Joins the tubular body of a rotating cable-stripping head to its spindle. Datum: the body's rear face.

- Body: 144 mm across, with a 98 mm bore to centre on.
- Spindle: flange 80 mm across, with a 40 mm nose, 14 mm long, ahead of it. Body and spindle must run true to each other.
- Inside the body, a sliding cone's hub, 40 mm across, comes back to 4 mm ahead of the datum, and its retaining ring to 2.8 mm.
- An 8 mm pin, parallel to the axis and 34 mm from it, must stand fast and reach 58 mm ahead of the datum; it turns the cone.
- A fixed inductive sensor, 8 mm across with 1.5 mm range, faces the part's rear from 4.8 mm away, 68 mm from the axis. It must detect two opposite positions in each turn.
- Loads: 1724 N forward, 21 N m, 1000 rpm.
- 150 a year.

Both centrings decide how true the head runs, so the 97.98 mm spigot and the 40 mm bore are turned in one chucking. The spigot has 0.02 mm of play in the body's 98 mm bore, so the body can sit 0.01 mm off the axis and run out by 0.02 mm. A looser spigot of 97.92 mm would let it sit 0.04 mm off and run out by 0.08 mm. 6061 keeps the head's inertia low.

The spigot is 4 mm long and hollowed to 86 mm, because a solid one would touch the cone's hub.

Eight M6 screws hold the body. They go in from the rear on a 121 mm circle, outside the spindle's flange. Six more hold the spindle and go in from the front, before the body is fitted. The forward load is 1724/8 = 216 N for each of the first and 1724/6 = 287 N for each of the second.

The disc is 16 mm thick. Under a head sunk 6.5 mm this leaves 9.5 mm, and the pressed-in drive pin is held over 12 mm, one and a half times its diameter.

Two M4 screws on a 134 mm circle are the sensor's marks; their 4 mm heads pass it at 0.8 mm. The body's screws have to be sunk, as their 6 mm heads would strike the sensor.

CAD program (OpenSCAD, mm):

```openscad
// Head flange. z runs rearward along the axis from the head's front face;
// the datum, the body's rear face, is at z = 380.

$fn = 96;
eps = 0.01;

M4_PITCH = 0.7;
M6_CLEAR = 6.6;
M6_COUNTERBORE = 11;
M6_SUNK = 6.5;  // depth of a counterbore
SPIGOT_PLAY = 0.02;  // across the body's bore; decides how true the body runs
PRESSED = 8 - 0.03;  // reamed hole that grips an m6 pin
SPIGOT_D = 40;
SPINDLE_FLANGE_S = 396;
SPINDLE_CIRCLE = 62;
INDEX_CIRCLE = 134;
BODY_S1 = 380;
BODY_D = 144;
BODY_BORE = 98;
BODY_CIRCLE = 121;
DRIVE_PIN = [24, 24];

spigot = (BODY_BORE - SPIGOT_PLAY) / 2;
front = BODY_S1 - 4;
thickness = SPINDLE_FLANGE_S - BODY_S1;

// Places children evenly on a circle of diameter d.
module on_circle(d, count, start = 0) {
    for (k = [0 : count - 1])
        rotate([0, 0, start + 360 * k / count])
            translate([d / 2, 0, 0])
                children();
}

// Places children on the face at z, pointing down into the part.
module down_from(z) {
    translate([0, 0, z])
        mirror([0, 0, 1])
            children();
}

module hole(d, depth) {
    translate([0, 0, -eps])
        cylinder(d = d, h = depth + eps);
}

// Blind thread, drilled three pitches deeper.
module tapped(m, pitch, depth) {
    hole(m, depth);
    hole(m - pitch, depth + 3 * pitch);
}

module counterbored(depth) {
    hole(M6_CLEAR, depth + eps);
    hole(M6_COUNTERBORE, M6_SUNK);
}

module blank() {
    rotate_extrude($fn = 288)
        polygon([
            [SPIGOT_D / 2, BODY_S1],
            [43, BODY_S1],
            [43, front],
            [spigot - 0.5, front],
            [spigot, front + 0.5],
            [spigot, BODY_S1],
            [BODY_D / 2, BODY_S1],
            [BODY_D / 2, SPINDLE_FLANGE_S - 1],
            [BODY_D / 2 - 1, SPINDLE_FLANGE_S],
            [SPIGOT_D / 2, SPINDLE_FLANGE_S]
        ]);
}

difference() {
    blank();

    // body screws
    down_from(SPINDLE_FLANGE_S)
        on_circle(BODY_CIRCLE, 8, 22.5)
            counterbored(thickness);

    // spindle screws
    translate([0, 0, BODY_S1])
        on_circle(SPINDLE_CIRCLE, 6, 15)
            counterbored(thickness);

    // drive pin
    translate([DRIVE_PIN[0], DRIVE_PIN[1], BODY_S1])
        hole(PRESSED, thickness + eps);

    // index screws
    down_from(SPINDLE_FLANGE_S)
        on_circle(INDEX_CIRCLE, 2, 45)
            tapped(4, M4_PITCH, 10);
}
```
